The fixed head of an air-driven slide carries everything inside that slide and distributes its air; 200 are made a year. From the centre of its top face, a 20 mm pilot enters 3 mm, with four M6 screws on a 35 mm circle at 0° and a 5 mm dowel on it at −45°. Below hang a guide (four M5 at x −15, y ±10 and ±36; 4 mm dowels at y ±19), a cylinder (four M4 on a 26 mm square about x 10.5) and a valve (M3 at x 34.5 and 42.5; 4 mm airways at radius 39, ±14°). A bellows of 109 mm bore needs 12 mm of seat. The rim takes three G1/8 ports for supply, exhaust and breathing, a G3/8 breather and an M16 x 1.5 cable socket. The top face takes an M4 earth screw for a bonding strap, at radius 48 and 30°. The guide's joint sees 37 N m.

Hoses from port to valve would crowd the slide, so the ring is also the manifold. It is turned from a 6061 slug, drilled from both faces, then turned port by port on an indexer.

The upper part is 117 mm across and 22 mm high. At mid-height the G3/8 thread leaves 2.7 mm under the top face. Each port has a flat for its seal. Upright drillings from below meet the ports: 4 mm for the valve, 8 and 14 mm for breathing, and a 16 mm well for the socket's lead. A 109 mm collar, 12 mm high, is the bellows' seat. The ring is anodised, but the earth screw's 12 mm spot face is masked, so that the strap meets bare metal.

The guide's M5 screws go in from above, in 17 mm deep counterbores. At 11 mm from the guide's nearer edge, each carries about 37,000/(11 × 4) = 840 N. One guide dowel has a round hole and the other a slot, so their spacing may vary.

The model, in CadQuery:

```python
"""Head ring. The actuator's head and air manifold; its origin lies in its top face. The edges of the ports' flats are broken."""

import math
import cadquery as cq

ARM_ANGLE = 61
UNIT_ANGLE = 31  # direction from the guide to the valve in the whole machine's axes; in this piece it is +x
DECK_T = 6
LEAD = 0.5  # lead-in chamfer
PITCH = {3: 0.5, 4: 0.7, 5: 0.8, 6: 1, 8: 1.25}
CLEAR = {3: 3.4, 4: 4.5, 5: 5.5, 6: 6.6}
COUNTERBORE = {3: 6, 5: 10, 6: 11}
GAS_D = 9.73
GAS_CORE = 8.8
FLANGE_PILOT_D = 20
FLANGE_PILOT_H = 9
NECK_PCD = 35
NECK_DOWEL, NECK_DOWEL_ANGLE, NECK_DOWEL_DEPTH = 5, -45, 7
RING_D, RING_H = 117, 22
RING_COLLAR_H, SEAT_D = 12, 109  # the bellows' seats
RING_T = RING_H + RING_COLLAR_H
PORT_R, PORT_DROP, PORT_DEPTH = RING_D / 2 - 1, RING_H / 2, 21  # each port has a flat
BREATHE_ANGLE, EXHAUST_ANGLE = -41, -14
INLET_ANGLE, SOCKET_ANGLE, EARTH_ANGLE = -EXHAUST_ANGLE, 65, ARM_ANGLE - UNIT_ANGLE
AIR_R, AIR_D, BREATHE_R, BREATHE_D = 39, 4, 42, 8  # upright drillings under the ports
SOCKET_THREAD = 16
SOCKET_PITCH = 1.5
SOCKET_DEPTH = 24
FILTER_THREAD = 16.66
FILTER_CORE = 15.25
FILTER_ANGLE, FILTER_WAY_R, FILTER_WAY_D = 90, 44, 14
WELL_R, WELL_D, WELL_DEPTH = 31, 16, 28  # the socket's lead comes down the well
EARTH_R = 48
EARTH_SPOT_D = 12
EARTH_SPOT = 0.5
CYLINDER_X = 10.5
CYLINDER_TG = 26
FRAME_X = -20
FRAME_T = 10
FRAME_SCREW_Y, FRAME_DOWEL_Y, FRAME_GRIP, DOWEL_D, DOWEL_L = (10, 36), 19, 17, 4, 18
DOWEL_SLOT_L = 5  # the second dowel of each pair goes into a slot that points at the first
VALVE_X = 38.5
VALVE_SCREWS = 8


def polar(r, angle, centre=(0, 0)):
    return centre[0] + r * math.cos(math.radians(angle)), centre[1] + r * math.sin(math.radians(angle))


def bolt_circle(pcd, count, start=0, centre=(0, 0)):
    return [polar(pcd / 2, start + 360 * k / count, centre) for k in range(count)]


def grid(dx, dy, centre=(0, 0)):
    return [(centre[0] + i * dx / 2, centre[1] + j * dy / 2) for i, j in ((1, 1), (-1, 1), (-1, -1), (1, -1))]


def level(z):
    return cq.Plane.named("XY", origin=(0, 0, z))


def drill(body, plane, points, d, depth):
    """Holes along the plane's normal; a negative depth goes against it."""
    return body.cut(cq.Workplane(plane).pushPoints(points).circle(d / 2).extrude(depth))


def tap(body, plane, points, d, depth):
    """Blind metric threads; the core hole goes three pitches deeper."""
    body = drill(body, plane, points, d, depth)
    return drill(body, plane, points, d - PITCH[d], depth + math.copysign(3 * PITCH[d], depth))


def counterbore(body, plane, points, d, sink, depth):
    body = drill(body, plane, points, CLEAR[d], depth)
    return drill(body, plane, points, COUNTERBORE[d], sink)


def radial(angle, r, z):
    """A plane whose normal points outward at that angle, and whose x points down."""
    x, y = polar(r, angle)
    return cq.Plane(origin=(x, y, z), xDir=(0, 0, -1), normal=(*polar(1, angle), 0))


NECK_SCREWS, NECK_PIN = bolt_circle(NECK_PCD, 4), polar(NECK_PCD / 2, NECK_DOWEL_ANGLE)
FRAME_SCREWS = [(FRAME_X + FRAME_T / 2, side * y) for side in (1, -1) for y in FRAME_SCREW_Y]
FRAME_DOWELS = [(FRAME_X + FRAME_T / 2, side * FRAME_DOWEL_Y) for side in (1, -1)]
CYLINDER_SCREWS = grid(CYLINDER_TG, CYLINDER_TG, (CYLINDER_X, 0))
VALVE_HOLES = [(VALVE_X + side * VALVE_SCREWS / 2, 0) for side in (1, -1)]
AIR_HOLES = [polar(AIR_R, angle) for angle in (EXHAUST_ANGLE, INLET_ANGLE)]
AIR_PORTS = (BREATHE_ANGLE, EXHAUST_ANGLE, INLET_ANGLE)
EARTH_AT, FILTER_WAY = polar(EARTH_R, EARTH_ANGLE), polar(FILTER_WAY_R, FILTER_ANGLE)
RING_PILOT_DEPTH, RING_DOWEL_DEPTH = FLANGE_PILOT_H - DECK_T + 1, DOWEL_L / 2 + 1
NECK_THREAD, CYLINDER_THREAD, VALVE_THREAD, EARTH_THREAD, GAS_THREAD, SOCKET_TAPPED, FILTER_TAPPED = 11.5, 12.5, 9, 9, 8, 17.5, 10.5  # depths

top, ceiling = level(0), level(-RING_T)

collar = (
    cq.Workplane(ceiling)
    .circle(SEAT_D / 2)
    .extrude(RING_COLLAR_H)
    .faces("<Z")
    .edges()
    .chamfer(1)
)
ring = (
    cq.Workplane(top)
    .circle(RING_D / 2)
    .extrude(-RING_H)
    .edges("%CIRCLE")
    .chamfer(LEAD)
    .union(collar)
)
ring = drill(ring, top, [(0, 0)], FLANGE_PILOT_D, -RING_PILOT_DEPTH)
ring = ring.faces(">Z").edges(cq.selectors.RadiusNthSelector(0)).chamfer(LEAD)

# angle, thread's diameter and depth, core's diameter and depth
PORTS = [(angle, GAS_D, GAS_THREAD, GAS_CORE, PORT_DEPTH) for angle in AIR_PORTS] + [
    (SOCKET_ANGLE, SOCKET_THREAD, SOCKET_TAPPED, SOCKET_THREAD - SOCKET_PITCH, SOCKET_DEPTH),
    (FILTER_ANGLE, FILTER_THREAD, FILTER_TAPPED, FILTER_CORE, PORT_DEPTH),
]
for angle, thread_d, thread_depth, core_d, core_depth in PORTS:
    port = radial(angle, PORT_R, -PORT_DROP)
    ring = ring.cut(cq.Workplane(port).rect(RING_T, RING_T).extrude(2))
    ring = drill(ring, port, [(0, 0)], thread_d, -thread_depth)
    ring = drill(ring, port, [(0, 0)], core_d, -core_depth)

ring = tap(ring, top, NECK_SCREWS, 6, -NECK_THREAD)
ring = drill(ring, top, [EARTH_AT], EARTH_SPOT_D, -EARTH_SPOT)
ring = tap(ring, level(-EARTH_SPOT), [EARTH_AT], 4, -EARTH_THREAD)
ring = drill(ring, top, [NECK_PIN], NECK_DOWEL, -(NECK_DOWEL_DEPTH + 1))
ring = counterbore(ring, top, FRAME_SCREWS, 5, -(RING_T - FRAME_GRIP), -RING_T)

ring = drill(ring, ceiling, FRAME_DOWELS[:1], DOWEL_D, RING_DOWEL_DEPTH)
# The slot lies along y: the dowel in it clocks the piece, and the other dowel alone sets the place along y.
ring = ring.cut(
    cq.Workplane(ceiling)
    .pushPoints(FRAME_DOWELS[1:])
    .slot2D(DOWEL_SLOT_L, DOWEL_D, 90)
    .extrude(RING_DOWEL_DEPTH)
)
ring = tap(ring, ceiling, CYLINDER_SCREWS, 4, CYLINDER_THREAD)
ring = tap(ring, ceiling, VALVE_HOLES, 3, VALVE_THREAD)
ring = drill(ring, ceiling, AIR_HOLES, AIR_D, RING_T - PORT_DROP)
ring = drill(ring, ceiling, [polar(BREATHE_R, BREATHE_ANGLE)], BREATHE_D, RING_T - PORT_DROP)
ring = drill(ring, ceiling, [FILTER_WAY], FILTER_WAY_D, RING_T - PORT_DROP)
ring = drill(ring, ceiling, [polar(WELL_R, SOCKET_ANGLE)], WELL_D, WELL_DEPTH)

result = ring
```
